The work surface of a laser marker's XY table; it moves under a fixed lens.

- Datum: the plate's centre.
- Holds jobs of 500 × 300 mm with clamps round them. Fixtures use M6 on a 25 mm grid.
- Below it is an adapter, 180 mm in x and 150 mm in y, with M6 threads at (±37.5, ±62.5) and (±62.5, ±37.5), and two 5 mm pins standing 4 mm high at (-50, -25) and (50, 25).
- Load: 15 kg, centred or spread. With 3 kg on a corner, that corner may sink by 0.5 mm at most, guides included.
- The enclosure leaves room for 750 × 500 mm.
- Both axes accelerate it, so weight counts.
- Nothing may stand above the surface. 200 a year, at low cost.

A 500 × 300 mm job with 50 mm round it for clamps gives 600 × 400 mm. That overhangs the adapter far enough for stiffness to set the thickness: the corners lie 244 mm from the adapter's. Taken as a strip 200 mm wide, 7.94 mm aluminium bends 0.25 mm under 3 kg, which leaves half the allowance for the guides. A 5 mm plate would bend 1 mm. At 7.94 mm it weighs 5.0 kg.

That is a stock size of ground 6061 tooling plate, so both faces stay as bought. Only the outline and holes are cut.

The grid has 22 × 14 places. Eight of them fall on the adapter's threads and are countersunk, so the M6 heads lie flush. The other 300 are tapped right through. The pins enter a blind hole and a blind slot from below, between grid holes, so the top stays unbroken there.

The model, in CadQuery:

```python
"""Work plate."""

import math
import cadquery as cq

CLEAR = {3: 3.4, 4: 4.5, 5: 5.5, 6: 6.6}
DRILL_POINT = 118
PIN_LEAD_IN = 0.3
DOWEL_L = 12
DOWEL_SLIP = 5.02
DOWEL_DRILL, REAM_RUNOUT = 4.8, 0.8
DOWEL_IN = 8  # pressed this deep
DOWEL_ROOM = DOWEL_L - DOWEL_IN + 0.5  # blind hole for the end that stands out
DOWEL_SLOT_L, DOWEL_SLOT_W = 7, 5.03  # takes the second pin of a pair, whatever their pitch
ADAPTER_DOWELS = [(25, -50), (-25, 50)]
PLATE_L, PLATE_W, PLATE_R = 600, 400, 1
PLATE_T = 7.94  # ground tooling plate, used at its stock thickness
GRID, COLUMNS, ROWS = 25, 22, 14
PLATE_SINK = 13.44  # ISO 10642 M6, in eight places of the grid


def grid(dx, dy, nx=2, ny=2, x0=0, y0=0):
    return [(x0 + (i - (nx - 1) / 2) * dx, y0 + (j - (ny - 1) / 2) * dy) for j in range(ny) for i in range(nx)]


PLATE_DOWELS = [(y, -x) for x, y in ADAPTER_DOWELS]
PLATE_SCREWS = grid(3 * GRID, 5 * GRID) + grid(5 * GRID, 3 * GRID)
FIXTURE_HOLES = [p for p in grid(GRID, GRID, COLUMNS, ROWS) if p not in PLATE_SCREWS]


def point_length(d):
    return d / 2 / math.tan(math.radians(DRILL_POINT / 2))


def reamed(point, d, depth):
    """A blind dowel hole with its lead-in, going up from z = 0."""
    x, y = point
    return (
        cq.Workplane("XZ", origin=(x, y, 0))
        .polyline([
            (0, 0),
            (d / 2 + PIN_LEAD_IN, 0),
            (d / 2, PIN_LEAD_IN),
            (d / 2, depth),
            (DOWEL_DRILL / 2, depth),
            (0, depth + point_length(DOWEL_DRILL)),
        ])
        .close()
        .revolve(360, (0, 0), (0, 1))
    )


def dowel_slot(pair, grow=0):
    """The slot for the second pin of a pair; it points at the first."""
    (x0, y0), (x1, y1) = pair
    angle = math.degrees(math.atan2(y1 - y0, x1 - x0))
    return cq.Workplane("XY", origin=(x1, y1, 0)).slot2D(DOWEL_SLOT_L + 2 * grow, DOWEL_SLOT_W + 2 * grow, angle)


plate = (
    cq.Workplane("XY")
    .box(PLATE_L, PLATE_W, PLATE_T, centered=(True, True, False))
    .edges("|Z")
    .fillet(PLATE_R)
    .faces(">Z")
    .workplane(origin=(0, 0, PLATE_T))
    .pushPoints(PLATE_SCREWS)
    .cskHole(CLEAR[6], PLATE_SINK, 90)
)

# Seats for two standing dowels in the underside z = 0, with their lead-ins.
plate = (
    plate.cut(reamed(PLATE_DOWELS[0], DOWEL_SLIP, DOWEL_ROOM + REAM_RUNOUT))
    .cut(dowel_slot(PLATE_DOWELS).extrude(DOWEL_ROOM))
    .cut(dowel_slot(PLATE_DOWELS, PIN_LEAD_IN).extrude(PIN_LEAD_IN, taper=45))
)

plate = (
    plate.faces(">Z")
    .workplane(origin=(0, 0, PLATE_T))
    .pushPoints(FIXTURE_HOLES)
    .hole(6)
)

result = plate
```
